Job: carry 100 A from the hinge of a drop-out fuse to the outgoing cable, and hold that hinge up. Heights run from the post's top face, and distances from the post's axis.

- Post: two M8 threads, 15 mm either side of the axis.
- Cable: two-hole lug on M8 studs, 54 and 81 mm out on one side.
- Hinge bracket, on the other side: it bears on a vertical face 30 mm from the axis, on the side that looks towards the axis, with one M8 bolt at height 43. Its foot starts at height 32. A recess in it, 31 mm wide and 5 deep, takes this piece's end and stops it at height 52.

The hinge axis is at height 106. It gets a steady 110 N sideways while the fuse is closed. Once the fuse drops open that push is gone, and the fall ends in a blow of about 35 Nm. Outdoors, in the wet; 3,000 a year.

One bent bar can be conductor and bracket at once, with no joint between its two ends. It is copper ETP, 40 × 8 mm, cut, bent once and drilled after the bend so that the holes stay in place. The inside radius of 8 mm equals the thickness, which the copper takes without cracking. Tin keeps the joints sound in the wet.

The upright narrows to 30 mm from height 27, to enter the bracket's recess; it can't twist there, and its end at 52 meets the stop. That neck is the weakest free section. Its modulus is 30 × 8² / 6 = 320 mm³, so 35 Nm gives 110 MPa, which half-hard bar stands. The steady push is over before the blow, and gives only 110 N × 79 mm = 8.7 Nm there, or 27 MPa.

Current hardly counts: even beside the bolt hole 21 × 8 = 168 mm² remains, 0.6 A/mm². The load sets the thickness.

The pad ends 101 mm out, 20 mm past the last stud, with its corners cut off by 6 mm.

CAD program (build123d, mm):

```python
"""Lower terminal."""

from math import cos, radians, sin
from build123d import *

SIDES = (-1, 1)
M8_HOLE = 9
BASE_H = 30
POST_H = 450
POST_BOLTS = (-15, 15)
POST_TOP = BASE_H + POST_H
BAR_W, BAR_T, BAR_R = 40, 8, 8
PAD_END = -101
PAD_STUDS = (-54, -81)
RISER_X = 30
LOWER_RISER_H = 52
NECK_W, NECK_Z = 30, 27
HINGE_Z = 586
HINGE_BOLT_Z = -63


def side_plane(origin, angle, y=0):
    """A plane across the product whose normal points at angle in the side view."""
    return Plane((origin[0], y, origin[1]), x_dir=(0, 1, 0), z_dir=(cos(radians(angle)), 0, sin(radians(angle))))


def terminal_strip(height):
    x, z = RISER_X + BAR_T / 2, BAR_T / 2
    return Plane.XZ, [(PAD_END, z), (x, z), (x, height)], BAR_T, BAR_R


def bent(strip, width):
    plane, path, t, r = strip
    with BuildPart() as blank:
        with BuildLine(plane):
            middle = FilletPolyline(*path, radius=r + t / 2)
        with BuildSketch(Plane(plane.from_local_coords(path[0]), plane.z_dir, plane.from_local_coords(path[1]) - plane.from_local_coords(path[0]))):
            Rectangle(width, t)
        sweep()
    return blank.part


def terminal_bar(height, neck):
    with BuildPart() as bar:
        add(bent(terminal_strip(height), BAR_W))
        chamfer(bar.edges().filter_by(Axis.Z).group_by(Axis.X)[0], 6)
        if neck:
            with BuildSketch(Plane.YZ):
                with Locations([(s * BAR_W / 2, NECK_Z) for s in SIDES]):
                    RectangleRounded(BAR_W - NECK_W, height, 4, align=(Align.CENTER, Align.MIN))
            extrude(amount=2 * RISER_X, mode=Mode.SUBTRACT)
    return bar.part


LOWER_HOLES = [HINGE_Z + HINGE_BOLT_Z - POST_TOP]
height = LOWER_RISER_H
neck = True
holes = LOWER_HOLES

with BuildPart() as bar:
    add(terminal_bar(height, neck))
    with Locations([(x, 0) for x in PAD_STUDS + POST_BOLTS]):
        Hole(M8_HOLE / 2)
    with Locations([side_plane((RISER_X, z), 0) for z in holes]):
        Hole(M8_HOLE / 2)

result = bar.part
```
